- One of two hand-squeezed levers that press rubber rollers on a ring core while it is wound.
- Datum: its pivot, on the clamp's base plate; x away from the core, y back, z up, in mm.
- Pivot: a 10 post with two bushes, 12 outside and 8 long. A top plate lies at z 22.5.
- Core roller: at (−39.7, 127.5), in a bush 10 outside and 10 long, its top at z 12.7.
- Link to a slider: M6 at (7, −56), 6.35 thick, just under z 12.7.
- Handle arm: M6 at (20, −102), its top at z 12.7. The hand acts at y −176.
- Closing spring: up to 145 N, by an M5 stud that slides through along x at y 43, z 14.5.
- Swings 2° open and 3.9° shut. No hand force over 40 N.
- 200 a year.

The spring's place against the handle's sets the effort: 145 × 43/176 = 35 N before friction, within the 40 allowed.

The lever is cut from 19 mm S235 plate, stepped on the mill and nickel-plated. Each of its three parts has the depth that it needs.

- The middle keeps the full 19.05. It holds both pivot bushes, and the stud's 5.2 hole; the tail begins at z 12.7, and that hole, which begins at z 11.9, would cut it open.
- The tail is only the upper 6.35, so that link and handle arm fit beneath it. Where it joins the middle it is 16 wide and bends with 35 × 151 = 5,300 N mm. Over 6.35 × 16²/6 = 271 mm³ that is 20 N/mm², far below the steel's yield, 225 in plate of this thickness.
- The arm to the roller is the lower 12.7, which takes the whole length of the roller's bush.

Pivot and roller seat are reamed in one set-up, so that the roller stands parallel to the pivot.

CAD program (build123d, mm):

```python
"""Right lever. Its pivot, the brief's datum, stands here at x 57, y 122; its underside lies on z 0."""

import math
from functools import cache
from build123d import *

def polar(length, angle, start=(0, 0)):
    return (start[0] + length * math.cos(math.radians(angle)), start[1] + length * math.sin(math.radians(angle)))


def heading(start, end):
    return math.degrees(math.atan2(end[1] - start[1], end[0] - start[0]))


FLAT_10 = 9.53
FLAT_13 = 12.7
FLAT_19 = 19.05
PIN_PRESS = 0.02
PLAY = 0.04
EDGE = 0.3
SNUG = {4: 4.3, 5: 5.2, 6: 6.1}  # holes that a screw locates
RING_X, RING = -15, (286, 136)  # the plane of the shuttle ring, which winds the core, and y, z of that ring's centre
RING_BORE = 90
RING_OD = 96
CORE_AT = (RING_X, RING[0] - (RING_BORE + RING_OD) / 4)
CORE_OD = 30
GRIP_D = 10
GRIP_ANGLES = (270, 30, 150)  # front, right, left
GRIP_R = (CORE_OD + GRIP_D) / 2
GRIPS = [polar(GRIP_R, a, CORE_AT) for a in GRIP_ANGLES]
CLAMP_Z = 86
LEVER_Z = CLAMP_Z + FLAT_10 + PLAY
LEVER_W = 16
TAIL_W = 18
ARM_W = 13
PIVOT, HUB_Y = (57, 122), (97, 172)
LINK_PIN = (64, 66)
TAIL_END = (77, 20)
ARM_END = (GRIPS[1][0] - RING_X, GRIPS[1][1])
LEVER_BUSH = (12, 8)
PULL_AT = (165, 110)
SPINDLE_BUSH = (10, 10)


def on(frame, at, z=0, turn=0):
    return frame * Location((*at, z), (0, 0, turn))


def along(start, way):
    return Plane(start, z_dir=way).location


WORLD = Location()


def rod(d, z0, z1, *spots, mode=Mode.ADD):
    with Locations(*[(*at, (z0 + z1) / 2) for at in spots or [(0, 0)]]):
        Cylinder(d / 2, abs(z1 - z0), mode=mode)


def drill(d, z0, z1, *spots):
    rod(d, z0, z1, *spots, mode=Mode.SUBTRACT)


def drill_on(frame, d, z0, z1, *spots):
    with Locations(frame):
        drill(d, z0, z1, *spots)


def cross_drill(d, start, way, depth):
    drill_on(along(start, way), d, 0, depth)


def sink(points, face, floor, spots, frame):
    """Holes of one section, given as (diameter, depth) points from the level `face` toward the level `floor`."""
    tool = revolve(section((0, face), *[(d, face + math.copysign(depth, floor - face)) for d, depth in points]), Axis.Z, mode=Mode.PRIVATE)
    with Locations(*[on(frame, at) for at in spots or [(0, 0)]]):
        add(tool, mode=Mode.SUBTRACT)


def bored(d, face, floor, *spots, frame=WORLD, lead=EDGE):
    """A seat, or a plain or tapped through hole, with a lead-in at the face."""
    depth = abs(floor - face)
    sink([(d + 2 * lead, 0), (d, lead), (d, depth), (0, depth)], face, floor, spots, frame)


def through(d, z0, z1, *spots, lead=EDGE):
    """A bore with a lead-in at each end."""
    sink([(d + 2 * lead, 0), (d, lead), (d, z1 - z0 - lead), (d + 2 * lead, z1 - z0), (0, z1 - z0)], z0, z1, spots, WORLD)


def prism(sketch, z0, z1, frame=WORLD, mode=Mode.ADD):
    extrude(frame * Pos(0, 0, z0) * sketch, z1 - z0, dir=Plane(frame).z_dir, mode=mode)


def outline(points, radius=0):
    if sum(a[0] * b[1] - b[0] * a[1] for a, b in zip(points, [*points[1:], points[0]])) < 0:
        points = points[::-1]
    with BuildSketch() as sketch:
        Polygon(*points, align=None)
        if radius:
            fillet(sketch.vertices(), radius)
    return sketch.sketch


def strap(width, *points):
    """A bar with round ends through the points."""
    with BuildSketch() as sketch:
        for a, b in zip(points, points[1:]):
            with Locations(((a[0] + b[0]) / 2, (a[1] + b[1]) / 2)):
                SlotCenterToCenter(math.dist(a, b), width, rotation=heading(a, b))
    return sketch.sketch


def section(*points):
    """Half of a turned piece, from (diameter, z) points."""
    return Plane.XZ * outline([(d / 2, z) for d, z in points])


def clamp_lever(stud_hole):
    """The tail carries link and handle, the deep middle the pivot and a stud for the spring, the arm a core roller."""
    neck, elbow = (PIVOT[0], HUB_Y[0] + LEVER_W / 2), (PIVOT[0], HUB_Y[1])
    with BuildPart() as lever:
        prism(strap(LEVER_W, neck, elbow), 0, FLAT_19)
        prism(strap(TAIL_W, TAIL_END, LINK_PIN), FLAT_13, FLAT_19)
        prism(strap(LEVER_W, LINK_PIN, neck), FLAT_13, FLAT_19)
        prism(strap(ARM_W, elbow, ARM_END), 0, FLAT_13)
        through(LEVER_BUSH[0] - PIN_PRESS, 0, FLAT_19, PIVOT, lead=0.2)
        drill(SNUG[6], FLAT_13, FLAT_19, LINK_PIN, TAIL_END)
        bored(SPINDLE_BUSH[0] - PIN_PRESS, FLAT_13, 0, ARM_END)
        cross_drill(stud_hole, (PIVOT[0] - LEVER_W, PULL_AT[0], PULL_AT[1] - LEVER_Z), (1, 0, 0), 2 * LEVER_W)
    return lever.part


@cache
def make_right_lever():
    return clamp_lever(SNUG[5])


result = make_right_lever()
```
